This is the body of a prosthetic thumb, between its soft skin and its drive; distances run from the pivot toward the tip, y toward the pad. The skin's inside narrows from 16.8 x 18.5 mm about y = 5.3 at 14 mm to 12.2 mm round about y = 11.4 at 58.5 mm, with a round end near 66 mm, and must not slip off; inside are the drive's housing, 9.6 mm wide (y = -3.2 to 14, with a round front), which ends at 14 mm, a 10 mm motor at y = 9.2 down to 53.5 mm, and a metal carrier, 11.6 mm wide, its foot (y = -3.2 to 6.5) from 14 to 17 mm and its tang (y = 0.6 to 6.5) to 34 mm. An M3 screw at y = 0 enters the carrier from the tip's side; the motor's 1.6 mm lead leaves its end 3.6 mm off centre, at any angle, and returns to the root beside the motor; the pad takes 18 N, or 73 N in a knock, and 150 are made a year.

The outside is a free form and the inside is full of pockets that no simple mould would release, so I sinter it in PA12. It is glued on the carrier with 0.15 mm of gap round the tang. The metal then takes the bending near the root, and the motor none.

The motor is screwed in and stops at any angle, so a bowl under it, 6.2 mm deep, gives the lead room all round. From there a channel 2.4 mm wide leads it along the motor's side to the root. Another channel lets the M3 screw and its key in from the tip's side.

Near the root, less than half a millimetre would be left between motor and skin on the pad's side. I open a window there instead of printing a wall that thin. The end beyond the bowl is solid, and has a groove 2 mm wide and 0.8 mm deep for a bead in the skin.

The part in CadQuery (millimetres):

```python
"""Thumb core. The origin is on the pivot; the tip lies toward -Z, the pad toward +Y."""

import math
import cadquery as cq

M3_HEAD = 6
PRINT_PLAY = 0.2  # round whatever a sintered piece slips over
SKIN = 1.2  # thickness of the silicone round the core
THUMB_ROWS = [(4, -2, 0, 19.2, 20.8, 3.1), (5.3, -14, 0, 19.2, 20.9, 3), (6.2, -24, 0, 19, 20.2, 2.5), (7, -33, 0, 18.6, 20.6, 2.4), (9, -43, 0, 17.6, 18.8, 2.3), (10.7, -52, 0, 16.8, 17.2, 2.3), (11.4, -58.5, 0, 14.6, 14.6, 2.2)]
THUMB_ROUND = 9
THUMB_ROOT = 9.3
THUMB_BEAD, BEAD_DEEP = (-62.5, -60.5), 0.8  # the ring by which the thumb's skin holds on its core; it lies in the solid tip, beyond the lead's bowl
GLUE_GAP = 0.15
WORM_Y = 9.2
HOUSING_W = 9.6
FOOT_Z = -14
HEEL_Y = -3.2
MOTOR_D = 10
MOTOR_L = 37
MOTOR_Z = -16.5
GRIP = 3


def way(angle, length=1.0, start=(0, 0)):
    """A point in the YZ plane, at an angle from +Z toward +Y."""
    return start[0] + length * math.sin(math.radians(angle)), start[1] + length * math.cos(math.radians(angle))


def between(keys, rows, s):
    """The row at s, on smooth curves that pass through the given rows and never overshoot them."""
    rates = [[(v - u) / (t - r) for u, v in zip(a, b)] for a, b, r, t in zip(rows, rows[1:], keys, keys[1:])]
    slopes = [rates[0], *([2 * p * q / (p + q) if p * q > 0 else 0 for p, q in zip(a, b)] for a, b in zip(rates, rates[1:])), rates[-1]]
    k = max(0, min(sum(key <= s for key in keys), len(keys) - 1) - 1)
    h = keys[k + 1] - keys[k]
    t = (s - keys[k]) / h
    return [(1 + 2 * t) * (1 - t) ** 2 * a + t * (1 - t) ** 2 * h * p + t * t * (3 - 2 * t) * b + t * t * (t - 1) * h * q for a, b, p, q in zip(rows[k], rows[k + 1], slopes[k], slopes[k + 1])]


def ring(points):
    return cq.Wire.assembleEdges([cq.Edge.makeSpline(points, periodic=True, parameters=list(range(len(points) + 1)))])


def oval(y, z, x, width, depth, full, angle):
    """A digit's section, square to a centre line that heads at this angle."""
    points = []
    for k in range(20):
        c, s = math.cos(k * math.pi / 10), math.sin(k * math.pi / 10)
        r = (abs(c) ** full + abs(s) ** full) ** (-1 / full)
        points.append(cq.Vector(x + s * r * width / 2, *way(angle + 90, c * r * depth / 2, (y, z))))
    return ring(points)


def heading(a, b):
    return math.degrees(math.atan2(b[0] - a[0], b[1] - a[1]))


def digit(wall=0.0):
    """The thumb's outer body, or what lies a wall's thickness inside it: the shaft, a round tip."""
    rows, keys = THUMB_ROWS, [0]
    for a, b in zip(rows, rows[1:]):
        keys.append(keys[-1] + math.dist(a[:2], b[:2]))
    count, shaft = round(keys[-1] / 4.5), []
    for k in range(count + 1):
        s = keys[-1] * k / count
        y, z, x, width, depth, full = between(keys, rows, s)
        angle = heading(between(keys, rows, max(s - 6, 0)), between(keys, rows, min(s + 6, keys[-1])))
        shaft.append((y, z, x, width - 2 * wall, depth - 2 * wall, full, angle))
    end = []
    y, z, x, width, depth, full, angle = shaft[-1]
    for turn in (25, 45, 62, 75, 85):
        s, c = math.sin(math.radians(turn)), math.cos(math.radians(turn))
        end.append((*way(angle, s * (THUMB_ROUND - wall), (y, z)), x, width * c ** 0.85, depth * c, full, angle))
    return cq.Workplane(obj=cq.Solid.makeLoft([oval(*row) for row in shaft + end]))


def block(x, y, z):
    """A box between these pairs of limits."""
    return cq.Workplane("XY").box(x[1] - x[0], y[1] - y[0], z[1] - z[0], centered=False).translate((x[0], y[0], z[0]))


def rod(radius, y, low, high):
    """An upright cylinder."""
    return cq.Workplane("XY", origin=(0, y, low)).circle(radius).extrude(high - low)


def housing(gap, low):
    half = HOUSING_W / 2 + gap
    return (
        cq.Workplane("XY", origin=(0, WORM_Y, low))
        .moveTo(-half, -20)
        .lineTo(half, -20)
        .lineTo(half, 0)
        .threePointArc((0, half), (-half, 0))
        .close()
        .extrude(-low)
    )


LEAD_X, LEAD_ROOT_Y, LEAD_CROSS, LEAD_WAY = (-3.6, 6.1), 3.5, -38, 2.4
LEAD_BOWL, BOWL_WINDOW = [(0.5, WORM_Y, 5.5), (3, 9.9, 5.2), (4.7, 10.9, 4.6), (6.2, 11, 3.2)], (7, 4)
CARRIER_W, CARRIER_Y, CARRIER_END = 11.6, (0.6, 6.5), -34
CORE_WINDOW = (6.4, -26)  # where no wall is left between motor and skin


def thumb_inside():
    """What the thumb's skin encloses."""
    bead = rod(30, 0, *THUMB_BEAD).cut(digit(SKIN + BEAD_DEEP))
    return digit(SKIN).cut(bead)


def carrier(back, radius, low, gap=0.0):
    """Its foot or its tang, up to the pivot."""
    half = CARRIER_W / 2 + gap
    return block((-half, half), (back - gap, CARRIER_Y[1] + gap), (low, 0)).edges("|Z and <Y").fillet(radius + gap)


end, half, side = MOTOR_Z - MOTOR_L, LEAD_WAY / 2, CARRIER_W / 2 + GLUE_GAP
turn, run = end - (LEAD_X[1] - LEAD_X[0]) / 2 - half, [(WORM_Y, end), (WORM_Y, LEAD_CROSS), (LEAD_ROOT_Y, FOOT_Z), (LEAD_ROOT_Y, 0)]

foot = carrier(HEEL_Y, 3, FOOT_Z - GRIP, GLUE_GAP)
tang = carrier(CARRIER_Y[0], 1, CARRIER_END - PRINT_PLAY, GLUE_GAP)
bowl = cq.Solid.makeLoft([cq.Wire.makeCircle(r, cq.Vector(0, y, end - depth), cq.Vector(0, 0, 1)) for depth, y, r in LEAD_BOWL], True)
bowl_window = (
    block((-BOWL_WINDOW[0] / 2, BOWL_WINDOW[0] / 2), (0, WORM_Y), (end - BOWL_WINDOW[1], end + BOWL_WINDOW[1] / 2))
    .edges("|Y")
    .fillet(1.5)
)
window = (
    cq.Workplane("XZ", origin=(0, WORM_Y, 0))
    .slot2D(-2 * CORE_WINDOW[1], CORE_WINDOW[0], 90)
    .extrude(WORM_Y - 20)
)
lead_turn = (
    block((LEAD_X[0] - half, 20), (WORM_Y - half, WORM_Y + half), (turn, end))
    .edges("|Y and <X and <Z")
    .fillet(4.8)
)
lead_start = LEAD_X[0] + MOTOR_D - 2
lead_run = (
    cq.Workplane("YZ", origin=(lead_start, 0, 0))
    .polyline([(y - half, z) for y, z in run] + [(y + half, z) for y, z in run[::-1]])
    .close()
    .extrude(20 - lead_start)
)

core = (
    thumb_inside()
    .cut(block((-15, 15), (-30, 30), (-THUMB_ROOT - 0.5, 20)))
    .cut(housing(PRINT_PLAY, FOOT_Z - PRINT_PLAY))
    .cut(foot)
    .cut(tang)
    .cut(block((-side, side), (-10, 0), (FOOT_Z - GRIP, FOOT_Z)))  # no wall is left behind the carrier's foot
    .cut(rod(LEAD_BOWL[0][2], WORM_Y, end - LEAD_BOWL[0][0], 0))
    .cut(cq.Workplane(obj=bowl))
    .cut(bowl_window)
    .cut(window)
    .cut(rod(M3_HEAD / 2, 0, -70, 0).union(block((-2.4, 2.4), (-10, 0), (-70, 0))))
    .cut(lead_turn)
    .cut(lead_run)
)

result = core
```
